- Two of these, closed round a pair of flanges, hold two links of a robot arm together.
- Flanges, measured from the joint's axis and the plane where they meet: each lip ends at radius 45, 2 mm thick; its back slopes at 15° to a neck of radius 42.
- Shoulders of the links stand 6 mm either side of that plane.
- A sealing strip lies on the closed clamp at radius 56.4.
- The connection must stay shut under 205 N m of bending, when a brake slips.
- A technician opens it with a hand key at the customer's, again and again, with both links in place.
- Ten in each arm, 40,000 a year.

At 40,000 a year a forging die pays, and a half ring cut from solid would be mostly chips. I forge it in 7075-T6, which suits threads that are reused, then turn the groove, mill the screw pockets and drill.

One end takes a screw's head and the other the thread, so both halves are the same piece. The M5 screws lie along the tangent, in pockets open to the outside for the key. They get 10 mm of thread. Halves stop 2 mm apart, so the screws always pull on the flanks.

The groove copies the 15° backs and clears lip and neck by 0.5 mm. At 4 kN a screw and a friction of 0.15 the flanks press the faces together with about 29 kN, while 205 N m opens with some 9 kN.

Its 11 mm width leaves 0.5 mm to each shoulder. The pocket's side walls are down to 1 mm, which is the price of a flush screw.

CAD program (CadQuery, mm):

```python
"""Large clamp half. One end takes a screw's head, the other the thread, so both halves are alike."""

from math import radians, tan
import cadquery as cq

PITCH = {2: 0.4, 3: 0.5, 4: 0.7, 5: 0.8, 6: 1}
CLEARANCE = {2: 2.4, 3: 3.4, 4: 4.5, 5: 5.5}
CAP_HEAD = {2: 3.8, 3: 5.5, 4: 7, 5: 8.5}
LIP_IN = 13
NECK_IN = 16
LIP = 2
V_ANGLE = 15
CLAMP_IN, CLAMP_WIDTH, CLAMP_GAP, CLAMP_SCREW_IN, CLAMP_SEAT, CLAMP_THREAD = 1.6, 11, 2, 7.8, 9, 11.5


def clamp_section(r):
    inner, root, half = r - NECK_IN + 0.5, r - LIP_IN + 0.5, CLAMP_WIDTH / 2
    outer, c = r - CLAMP_IN, 0.3
    wide, narrow = (LIP + (r - LIP_IN - x) * tan(radians(V_ANGLE)) for x in (inner, root))
    return [(inner, -half), (outer - c, -half), (outer, -half + c), (outer, half - c), (outer - c, half), (inner, half),
            (inner, wide), (root, narrow), (root, -narrow), (inner, -wide)]


r = 58

x, across = r - CLAMP_SCREW_IN, "ZX"
thread_end = CLAMP_GAP / 2 + CLAMP_THREAD

clamp = (
    cq.Workplane("XZ")
    .polyline(clamp_section(r)).close()
    .revolve(180, (0, 0, 0), (0, 1, 0))
    .cut(cq.Workplane("XY").box(2 * r, CLAMP_GAP, 2 * CLAMP_WIDTH))
)

# clearance hole and open seat for the screw's head
clamp = clamp.cut(cq.Workplane(across).center(0, x).circle(CLEARANCE[5] / 2).extrude(CLAMP_SEAT))
clamp = clamp.cut(
    cq.Workplane(across).workplane(offset=CLAMP_SEAT)
    .center(0, x + 5)
    .slot2D(10 + CAP_HEAD[5] + 0.5, CAP_HEAD[5] + 0.5, 90)
    .extrude(r)
)

# blind thread, with the core hole two pitches deeper
clamp = clamp.cut(cq.Workplane(across).center(0, -x).circle(5 / 2).extrude(thread_end))
clamp = clamp.cut(
    cq.Workplane(across).center(0, -x).circle((5 - PITCH[5]) / 2).extrude(thread_end + 2 * PITCH[5])
)

result = clamp
```
